A cast robot elbow has an opening in its flat left face, left by the foundry's core, that must be closed against fume and spatter. On that face, with the elbow axis as origin, x forward and y up, the opening is a rounded triangle: the outline round three 9 mm radius circles at (96, 36), (140, 84) and (96, 60) mm. Above it the face ends in a hollow edge, about 19 mm in radius round (98, 102). Three M4 threads, 8 mm deep, are at (88, 14), (158, 90) and (74, 66). A motor's round recess, 77 mm in radius about the axis, must stay free. The room behind is dry and nothing loads the closure. 300 are needed a year.

Nothing presses on this cover, so 2 mm steel sheet is enough, laser-cut flat with no bends. Its outline runs round 7 mm radii at the three screws and at a fourth corner, (140, 104), which carries the edge well past the opening. The plate overlaps the opening by at least 7 mm everywhere, enough to keep spatter out of a dry room without a gasket. Over the face's hollow edge the plate stands out by up to 7 mm, but 7 mm of face still lie under it between hollow and opening. Its edge stays about 4.6 mm outside the motor's recess. The holes are 4.5 mm for M4, which takes up the scatter between laser and mill. An M4 x 8 screw leaves 6 mm in the 8 mm thread. The edges are tumbled, since hands meet them, and the plate is powder-coated.

The part in CadQuery (millimetres):

```python
"""Elbow side plate: x forward and y up from the elbow axis; z = 0 is its outer face, and z points into the elbow."""

import cadquery as cq

CLEAR = {3: 3.4, 4: 4.5, 5: 5.5, 6: 6.6, 8: 9, 10: 11}
SIDE_PLATE_T = 2
SIDE_PLATE, SIDE_SCREWS = [(88, 14), (158, 90), (140, 104), (74, 66)], [(88, 14), (158, 90), (74, 66)]
SIDE_PLATE_R = 7  # corner radius round each point of SIDE_PLATE

thickness = SIDE_PLATE_T
hole = CLEAR[4]
places = SIDE_SCREWS

plate = (
    cq.Workplane("XY")
    .polyline(SIDE_PLATE)
    .close()
    .offset2D(SIDE_PLATE_R, "arc")
    .extrude(thickness)
    .faces(">Z")
    .workplane(origin=(0, 0, 0))
    .pushPoints(places)
    .hole(hole)
)

result = plate
```
